In a gripper, each jaw's drive pin moves a rack, and two identical racks on opposite sides of one pinion keep the jaws in step. Taking the pin's axis as origin and x toward the pinion, the pin's tip is 7.98 mm thick; the pinion (module 1.25, 18 teeth, 20°) has its centre at x = 37.7 mm with the jaws open and 25 mm closed, and meshes at y = 11.25 mm. Guide walls stand at y = 21 and −7.5 mm, end walls 45.3 mm behind and 18 mm beyond the pinion's centre, and the height is 6.4 mm; the other rack's eye reaches 7.46 mm past the centre line on the tooth side. A tooth may see 798 N when one jaw is blocked. Make 800 a year, for a million greased cycles.

A tooth force 11.25 mm off the pin turns the rack with 798 × 11.25 = 9 N m. The rack takes that on its own back and the inner side of its eye, which run between the walls with 0.08 mm play before the housing is coated, so the pin isn't pushed sideways.

It is milled from flat 16MnCr5 bar, 6 mm thick. The teeth are cut from the eye, so that both racks mesh in step, then the part is case hardened and ground where it slides or fits. Tooth roots have 0.4 mm fillets.

Six full gaps and a half gap at the tip cover the stroke. The tip ends 41.6 mm from the pin, 1.4 mm short of the end wall when closed. The tooth tips lie at y = 10 mm, 2.5 mm clear of the other rack's eye. The 8 mm eye has a lead-in on both faces to find the pin at assembly.

CAD program (FreeCAD, mm):

```python
"""Rack."""

import math
import FreeCAD as App
import Part
from FreeCAD import Vector

BODY_L = 133.4
STROKE = 12.7  # of each jaw
GUIDE_PLAY = 0.08  # of jaws and racks; 0.05 once the body is anodised
SPIGOT_L = 4
PISTON_L = BODY_L / 2 - SPIGOT_L - STROKE
PIN_CLOSED = PISTON_L / 2  # from the middle of the body to a drive pin
PIN_OPEN = PIN_CLOSED + STROKE
MODULE, PINION_TEETH, PRESSURE_ANGLE, BACKLASH, TOOTH_ROOT_R = 1.25, 18, 20, 0.06, 0.4  # an even number of teeth makes both racks alike
PITCH_R, TOOTH_PITCH, DEDENDUM = MODULE * PINION_TEETH / 2, math.pi * MODULE, 1.25 * MODULE
GEAR_T = 6
LANE_OUTER = 21
LANE_INNER = 7.5
RACK_REAR, RACK_EYE, RACK_TIP, RACK_R = -6.9, 10, 41.6, 3  # from its drive pin
RACK_BACK, RACK_INNER = LANE_OUTER - GUIDE_PLAY / 2, GUIDE_PLAY / 2 - LANE_INNER
RACK_GAPS = [PIN_OPEN - k * TOOTH_PITCH for k in range(-1, 6)]  # with the jaws open, a tooth of the pinion stands square in a gap
EYE_D, EYE_LEAD = 8, 1


def prism(points):
    """A polygon in XY, as thick as the gears."""
    corners = [Vector(x, y, 0) for x, y in points]
    return Part.Face(Part.makePolygon(corners + corners[:1])).extrude(Vector(0, 0, GEAR_T))


def upright_edges(shape):
    return [e for e in shape.Edges if e.BoundBox.ZLength > GEAR_T / 2]


def mouth(d, size, angle, point, normal):
    """The cutter for a lead-in at a face, normal out of the metal."""
    return Part.makeCone(d / 2 + size * math.tan(math.radians(angle / 2)), d / 2, size, point, -normal)


def both_sides(half):
    """A profile that is symmetric about its second axis."""
    return half + [(-u, v) for u, v in reversed(half)]


def rack_outline(stock=0):
    """Before its teeth are cut, with stock on its two guide faces; the origin is in the eye."""
    back, inner, tips = RACK_BACK + stock, RACK_INNER - stock, PITCH_R - MODULE
    outline = prism([(RACK_REAR, inner), (RACK_EYE, inner), (RACK_EYE, tips), (RACK_TIP, tips), (RACK_TIP, back), (RACK_REAR, back)])
    corners = [e for e in upright_edges(outline) if e.CenterOfMass.x < RACK_TIP - 1 or e.CenterOfMass.y > tips + 1]
    return outline.makeFillet(RACK_R, corners)


slope, half = math.tan(math.radians(PRESSURE_ANGLE)), TOOTH_PITCH / 4 + BACKLASH / 4
gap = prism(both_sides([(half + DEDENDUM * slope, -DEDENDUM), (half - DEDENDUM * slope, DEDENDUM)]))
gap = gap.makeFillet(TOOTH_ROOT_R, [e for e in upright_edges(gap) if e.CenterOfMass.y > 0])

rack = rack_outline()
for x in RACK_GAPS:
    rack = rack.cut(gap.translated(Vector(x, PITCH_R, 0)))
rack = rack.cut(Part.makeCylinder(EYE_D / 2, GEAR_T))
for point, normal in ((Vector(0, 0, GEAR_T), Vector(0, 0, 1)), (Vector(0, 0, 0), Vector(0, 0, -1))):
    rack = rack.cut(mouth(EYE_D, EYE_LEAD, 60, point, normal))

result = rack.removeSplitter()
Part.show(result)
```
